Lamps and a sensor window on a vehicle's sloping end face need a frame that keeps branches off; one shape should serve both, 30 pieces a year. Measured from the face's lower edge, the lamp is 96 mm across, centred at 125 mm, and stands 49 mm proud. The window is 320 x 106 mm, centred at 121 mm. Four round legs, 10 mm thick, end 58 mm above the face, at 170 mm to each side of the middle and at heights of 25 and 190 mm. Four upright bars, 180 mm long, are carried across the front at 40 and 120 mm to each side. A branch may push with 100 N anywhere. Expect rain and mud.

The window sets the opening, as it is the larger of the two. A rectangle of 420 x 165 mm on the rod's middle line leaves 412 x 157 mm clear. Its long sides run over the legs at 25 and 190 mm, and the legs meet straight rod, 24 mm before the bends begin.

The rod is 8 mm S235. With 100 N in the middle of the 340 mm between two legs, the bending is 8.5 N·m at most, or 169 MPa, below the steel's 235. It also welds easily to the legs behind it and the bars in front. Bare, it would rust in rain and mud, so the grille is painted once it is welded.

One length of about 1,140 mm is bent at four corners with a 16 mm radius, twice the rod's thickness. The ends meet in the middle of the lower side with a 0.6 mm gap for a butt weld. There they lie on a straight run, away from bends and legs. The bending is greatest there, though, so the weld must reach at least 2 mm deep all round: the ring that it makes then bears 180 MPa, still below 235.

The model, in CadQuery:

```python
"""Grille hoop. y runs up the face from its lower edge; z = 0 is the rod's middle line, 62 mm above the face."""

import cadquery as cq

GUARD_ROD = 8
GUARD_BEND = 16
GRILLE_W = 420
GRILLE_VS = (25, 190)


def grille_path():
    w, (low, high) = GRILLE_W / 2, GRILLE_VS
    r = GUARD_BEND
    return (
        cq.Workplane("XY")
        .moveTo(0.3, low)
        .lineTo(w - r, low)
        .tangentArcPoint((r, r))
        .lineTo(w, high - r)
        .tangentArcPoint((-r, r))
        .lineTo(-w + r, high)
        .tangentArcPoint((-r, -r))
        .lineTo(-w, low + r)
        .tangentArcPoint((r, -r))
        .lineTo(-0.3, low)
        .wire()
    )


hoop = (
    cq.Workplane("YZ", origin=(0.3, GRILLE_VS[0], 0))
    .circle(GUARD_ROD / 2)
    .sweep(grille_path())
)

result = hoop
```
